- The sheet-steel hood over a nail machine's tools has an opening in its flat roof, 200 × 190 mm with 10 mm corners. This part closes it, yet lets warm air and oil mist out.
- Datum: the opening's centre, on the roof's outer face. The roof is 1.9 mm thick and flat for at least 150 mm in every direction from there.
- Free opening: 600 mm² or more in all.
- No finger may pass, and nothing dropped on the roof may fall straight through.
- It stays on for good, and is lifted with the hood.
- Load: a hand leaning on it.
- Paint to match the hood; 120 a year, with no money for a press tool of its own.

Louvres answer both demands: each has a roof of its own over its slot. Eight in a row, 24 mm apart, can be formed with a standard turret-press tool, so no special one is bought.

Each louvre is 30 mm long, 10 mm wide and 5 mm high, and opens along one edge only. The clear slot is 3.8 mm high, too low for a finger. With its sloping ends it gives about 90 mm², so the eight give 720 mm².

Forming them in a separate flat blank keeps the large folded hood off the turret press. The blank is DC01, 1.21 mm thick, which draws into louvres easily. At 236 × 226 mm it laps the opening by 18 mm all round, enough for welding it to the roof's outside. It is then painted with the hood.

The model, in CadQuery:

```python
"""Vent plate."""

import cadquery as cq

VENT_SHEET = 1.21
LOUVRE = (30, 10, 5)
LOUVRES = 8
LOUVRE_PITCH = 24


def louvre(base):
    """Open toward -x."""
    length, width, height = LOUVRE
    wedge = (
        cq.Workplane("XZ")
        .polyline([(-width / 2, base), (width / 2, base), (-width / 2, base + height)])
        .close()
        .extrude(length / 2, both=True)
    )
    sloped_ends = (
        cq.Workplane("YZ")
        .polyline([
            (length / 2, base),
            (length / 2 - height, base + height),
            (height - length / 2, base + height),
            (-length / 2, base),
        ])
        .close()
        .extrude(width / 2, both=True)
    )
    return wedge.intersect(sloped_ends)


def louvre_row(base):
    form = louvre(base).val()
    return (
        cq.Workplane("XY")
        .rarray(LOUVRE_PITCH, 1, LOUVRES, 1)
        .eachpoint(lambda loc: form.moved(loc))
    )


plate = (
    cq.Workplane("XY")
    .box(236, 226, VENT_SHEET, centered=(True, True, False))
    .union(louvre_row(VENT_SHEET))
    .cut(louvre_row(0))
)

result = plate
```
